Wanted: a housing between a motor's frame and its power receptacle, in which the leads are joined up. 6,000 a year. Positions are across and forward from its middle.
- Frame: bare milled seat, 48.4 mm square; M4 threads at (±13, ±9.5); an earth screw with its lug at (0, 8); a 14 mm way for leads at (0, -10).
- Receptacle on top: flange 44.5 mm, M3 screws 34.9 mm apart, rear body 34.9 mm across; its solder cups hang 11 mm below the flange.
- Four leads of 3 mm and two of 1.2 mm, with enough spare length to lift the receptacle 30 mm for soldering.
- The receptacle, 23.8 mm tall, may end up to 75 mm above the seat.
- The box is part of the earth path. IP67 with the plug on.

Sealing and earthing both point to the foot. It is faced and left bare, and sits metal to metal in the seat. An O-ring groove at radius 20.75 runs round everything that pierces the floor: the screws, the lead hole and a 14 mm window for the earth lug. With the screws inside, the box needs no ears.

I die cast it in A380, 48 mm square with 1.4° of draft, which leaves a flat of 45.8 mm at the top for the 44.5 mm flange. At 31.7 mm high, with a 3.8 mm floor and a 0.8 mm gasket, nearly 18 mm stay free below the solder cups for the coiled leads. The receptacle then ends about 56 mm above the seat.

Bosses in the corners take the M3 threads. They are cored from below as well, to keep thick metal out of the corners. Round the floor screws are spot faces, kept free of paint, so that serrated washers make contact.

The part in build123d (millimetres):

```python
"""Connector box."""

import functools
from math import atan2, cos, degrees, hypot, radians, sin, tan
from build123d import *

DIE_STOCK = 0.6
DRILL_POINT = 140
PITCH = {3: 0.5, 4: 0.7, 5: 0.8, 6: 1, 10: 1.5}
CLEARANCE = {3: 3.4, 4: 4.5, 5: 5.5, 10: 11}
LEAD_HOLE, LEAD_AT = 14, 115
FACE_GROOVE_W = 2.1
FACE_GROOVE_DEPTH = 1.1
BOX_AT, BOX, BOX_H, BOX_CORNER = 105, 48, 31.7, 2.5
BOX_RING_R = 20.75
BOX_WALL = 3.5
BOX_FLOOR = 3.8
SPOT_D = 8.5
SPOT_DEPTH = 0.3
BOX_SCREWS = [(x, y) for x in (-13, 13) for y in (-9.5, 9.5)]  # across, and forward of the box's middle
EARTH_WINDOW_AT = (0, 10)
EARTH_WINDOW = 14
BOX_TAPPED = 7.5
POWER = dict(flange=44.5, pitch=34.9, hole=3.7, t=3.2, thread=38.1, height=20.6, rear=34.9, back=7, pit=(-20.6, -4.5))  # MS3102A24-10P


def polar(r, angle):
    return (r * cos(radians(angle)), r * sin(radians(angle)))


def turned_by(point, angle):
    return polar(hypot(*point[:2]), degrees(atan2(point[1], point[0])) + angle) + tuple(point[2:])


def outline(points, plane=Plane.XY):
    """A closed outline; a third number rounds that corner."""
    if sum(a[0] * b[1] - b[0] * a[1] for a, b in zip(points, [*points[1:], points[0]])) < 0:
        points = points[::-1]
    with BuildSketch(plane) as sketch:
        Polygon(*[p[:2] for p in points], align=None)
        for p in points:
            if len(p) > 2:
                fillet(sketch.vertices().sort_by_distance((p[0], p[1], 0))[0], p[2])
    return sketch.sketch


def section(points):
    return outline(points, Plane.XZ)


def disc(r, z=0, bore=0):
    with BuildSketch(Plane.XY.offset(z)) as sketch:
        Circle(r)
        if bore:
            Circle(bore, mode=Mode.SUBTRACT)
    return sketch.sketch


def discs(r, places, z=0):
    with BuildSketch(Plane.XY.offset(z)) as sketch:
        with Locations(*places):
            Circle(r)
    return sketch.sketch


def pad(x0, x1, y0, y1, corner, z=0, angle=0):
    with BuildSketch(Plane.XY.offset(z).rotated((0, 0, angle))) as sketch:
        with Locations(((x0 + x1) / 2, (y0 + y1) / 2)):
            RectangleRounded(x1 - x0, y1 - y0, corner)
    return sketch.sketch


def drafted(sketch, height, angle, edge=0):
    """A boss or pocket with draft, from its sketch along z, with its far edge rounded."""
    pull = Vector(0, 0, height).normalized()
    with BuildPart() as boss:
        extrude(sketch, amount=abs(height), dir=pull)
        draft(boss.faces().filter_by(Plane.XY, reverse=True), Plane(sketch.face().center(), z_dir=pull), angle)
        if edge:
            fillet(boss.faces().filter_by(Plane.XY).sort_by(Axis.Z)[-1 if height > 0 else 0].edges(), edge)
    return boss.part


def pilot_depth(size, tapped):
    """How deep a blind hole is drilled for that much thread."""
    return tapped + 1.6 * PITCH[size]


def blind_hole(d, depth, drill=None, drilled=None):
    """A drilled hole from z = 0 down, opened to d for its first depth."""
    drill, drilled = drill or d, drilled or depth
    steps = [(d / 2, -depth), (drill / 2, -depth)] if drill < d else []
    with BuildPart() as hole:
        revolve(section([(0, 0), (d / 2, 0), *steps, (drill / 2, -drilled), (0, -drilled - drill / 2 / tan(radians(DRILL_POINT / 2)))]))
    return hole.part


def tapped_hole(size, tapped):
    return blind_hole(size, tapped, size - PITCH[size], pilot_depth(size, tapped))


def on_face(places, z, front=False):
    """Places for holes in a face at z that looks up, or down with front=True."""
    return [Location((x, y, z), (180 * front, 0, 0)) for x, y in places]


def square_of(pitch):
    return [(x * pitch / 2, y * pitch / 2) for x in (-1, 1) for y in (-1, 1)]


BOX_LEAD = (0, BOX_AT - LEAD_AT)
BOX_DRAFT, BOX_BOSS = 1.4, 3.4
BOX_HOLES = [(EARTH_WINDOW_AT, EARTH_WINDOW), (BOX_LEAD, LEAD_HOLE)]
POWER_SCREWS = square_of(POWER["pitch"])


def box_room():
    """The opening at the top, with a boss in each corner."""
    half = BOX / 2 - BOX_H * tan(radians(BOX_DRAFT)) - BOX_WALL
    boss = POWER["pitch"] / 2 - BOX_BOSS
    corner = [(half, boss, 2.2), (boss, boss, 3.3), (boss, half, 2.2)]
    return outline([turned_by(p, 90 * k) for k in range(4) for p in corner], Plane.XY.offset(BOX_H + DIE_STOCK))


@functools.cache
def connector_box_casting():
    s = DIE_STOCK
    with BuildPart() as casting:
        add(drafted(pad(-BOX / 2, BOX / 2, -BOX / 2, BOX / 2, BOX_CORNER, -s), BOX_H + 2 * s, BOX_DRAFT, 1.5))
        add(drafted(box_room(), BOX_FLOOR - BOX_H - s, 1.7, 0.8), mode=Mode.SUBTRACT)
        for place, d in BOX_HOLES:
            add(drafted(discs(d / 2 + 0.25, [place], BOX_FLOOR), -BOX_FLOOR - s, 4), mode=Mode.SUBTRACT)
        for x, y in POWER_SCREWS:  # the corners are cored from both ends
            add(drafted(discs(2.9, [(1.07 * x, 1.07 * y)], -s), BOX_H - 12, 2.2, 0.8), mode=Mode.SUBTRACT)
            add(drafted(discs(1.25, [(x, y)], BOX_H + s), -BOX_TAPPED, 2), mode=Mode.SUBTRACT)
    return casting.part


@functools.cache
def make_connector_box():
    with BuildPart() as box:
        add(connector_box_casting())
        extrude(disc(BOX), -2, mode=Mode.SUBTRACT)
        extrude(disc(BOX, BOX_H), 2, mode=Mode.SUBTRACT)
        extrude(disc(BOX_RING_R + FACE_GROOVE_W / 2, 0, BOX_RING_R - FACE_GROOVE_W / 2), FACE_GROOVE_DEPTH, mode=Mode.SUBTRACT)
        extrude(discs(CLEARANCE[4] / 2, BOX_SCREWS), BOX_FLOOR, mode=Mode.SUBTRACT)
        extrude(discs(SPOT_D / 2, BOX_SCREWS, BOX_FLOOR - SPOT_DEPTH), 2, mode=Mode.SUBTRACT)
        with Locations(*on_face(POWER_SCREWS, BOX_H)):
            add(tapped_hole(3, BOX_TAPPED), mode=Mode.SUBTRACT)
    return box.part


result = make_connector_box()
```
